Three small gear motors turn the stopcocks of a blood kit from under a plastic deck. One part must hold all three in line and hang them from the deck; 200 a year.

Heights are from the motors' faces, and x from the middle motor's axis.

- Axes at x −36.5, 0 and 36.5.
- Motor: 28 mm across; centring boss 16 mm, 2 mm high; M3 threads on a 22 mm circle; up to 1.5 N m.
- On each shaft sits a drive head: hub 14 mm across from 3 to 19.5 mm, then a 6 mm stem that continues up through the deck.
- A bronze bush, 6 × 10 × 6 mm, guides each stem.
- A magnet in the hub, 11 mm up, passes a switch with an M5 × 22 barrel; the switch comes from the rear, with a 1 mm gap.
- The deck has M4 inserts at x ±56, in line with the motors, facing down.

The stems must stand true to the kit's 36.5 mm pitch, so all bores belong in one piece, milled from 6061 aluminium.

The height follows from the drive head: the hub ends at 19.5 mm, the 15 mm chamber round it at 20, and the 6 mm bush fills the rest, to 26 mm. The block is 124 mm long, to reach the inserts at ±56, and 30 mm wide, a little more than the motors.

Each motor centres in a 16.05 mm seat, 2.5 mm deep. Two M3 screws come down from the top, with heads sunk 5 mm to keep the face flat against the deck. At 1.5 N m each takes 1,500 / 22 = 68 N, so two are enough.

An M5 thread runs from the rear face into each chamber at 11 mm height. The switch screws in until the gap is right. Two 4.5 mm holes at ±56, counterbored from below, take the screws to the deck.

The part in CadQuery (millimetres):

```python
"""Stopcock block."""

import math
import cadquery as cq

CLEAR = {3: 3.4, 4: 4.5, 5: 5.5, 6: 6.6}  # clearance holes
LEAD_IN, EDGE_BREAK = 0.3, 0.5  # on milled seats and edges
COCK_Y, COCK_PITCH = 271, 36.5
COCKS = [(k * COCK_PITCH, COCK_Y) for k in (-1, 0, 1)]
BLOCK_TOP, BLOCK_SCREW_X = 308, 56
BLOCK_SIZE = (124, 30, 26)
GEAR_MOTOR_PCD = 22
BLOCK_Z = BLOCK_TOP - BLOCK_SIZE[2]
HEAD_Z, HEAD_SCREW_Z = BLOCK_Z + 3, 8
GEAR_MOTOR_SCREWS = GEAR_MOTOR_PCD / 2, (45, 225)


def polar(r, degrees):
    return r * math.cos(math.radians(degrees)), r * math.sin(math.radians(degrees))


def ring_of(pattern):
    radius, angles = pattern
    return [polar(radius, a) for a in angles]


COCK_BUSH, BLOCK_ROOM, BLOCK_PILOT, BLOCK_SINK = (6, 10, 6), 15, (16.05, 2.5), 5
HOME_Z = HEAD_Z + HEAD_SCREW_Z
GEAR_MOTOR_SPOTS = [(x + a, b) for x, y in COCKS for a, b in ring_of(GEAR_MOTOR_SCREWS)]

height = BLOCK_SIZE[2]
block = (
    cq.Workplane("XY")
    .box(*BLOCK_SIZE, centered=(True, True, False))
    .edges("|Z")
    .fillet(2)
    .faces("<Z or >Z")
    .edges()
    .chamfer(EDGE_BREAK)
)

# pilot seat, room and bush seat of one cock, from the bottom up
pilot_r, room_r, bush_r = BLOCK_PILOT[0] / 2, BLOCK_ROOM / 2, COCK_BUSH[1] / 2
room_top = height - COCK_BUSH[2]
cock_bore = (
    cq.Workplane("XZ")
    .polyline([
        (0, 0),
        (pilot_r + LEAD_IN, 0),
        (pilot_r, LEAD_IN),
        (pilot_r, BLOCK_PILOT[1]),
        (room_r, BLOCK_PILOT[1]),
        (room_r, room_top),
        (bush_r, room_top),
        (bush_r, height - LEAD_IN),
        (bush_r + LEAD_IN, height),
        (0, height),
    ])
    .close()
    .revolve(360, (0, 0), (0, 1))
)
for x, y in COCKS:
    block = block.cut(cock_bore.translate((x, 0, 0)))

home_holes = (
    cq.Workplane("XZ", origin=(0, 0, HOME_Z - BLOCK_Z))
    .pushPoints([(x, 0) for x, y in COCKS])
    .circle(5 / 2)
    .extrude(-BLOCK_SIZE[1])
)
block = block.cut(home_holes)  # M5, for the home switch

block = (
    block.faces(">Z")
    .workplane(origin=(0, 0, height))
    .pushPoints(GEAR_MOTOR_SPOTS)
    .cboreHole(CLEAR[3], 6, BLOCK_SINK)
)
block = (
    block.faces("<Z")
    .workplane(origin=(0, 0, 0))
    .pushPoints([(s * BLOCK_SCREW_X, 0) for s in (1, -1)])
    .cboreHole(CLEAR[4], 8, 2)
)

result = block
```
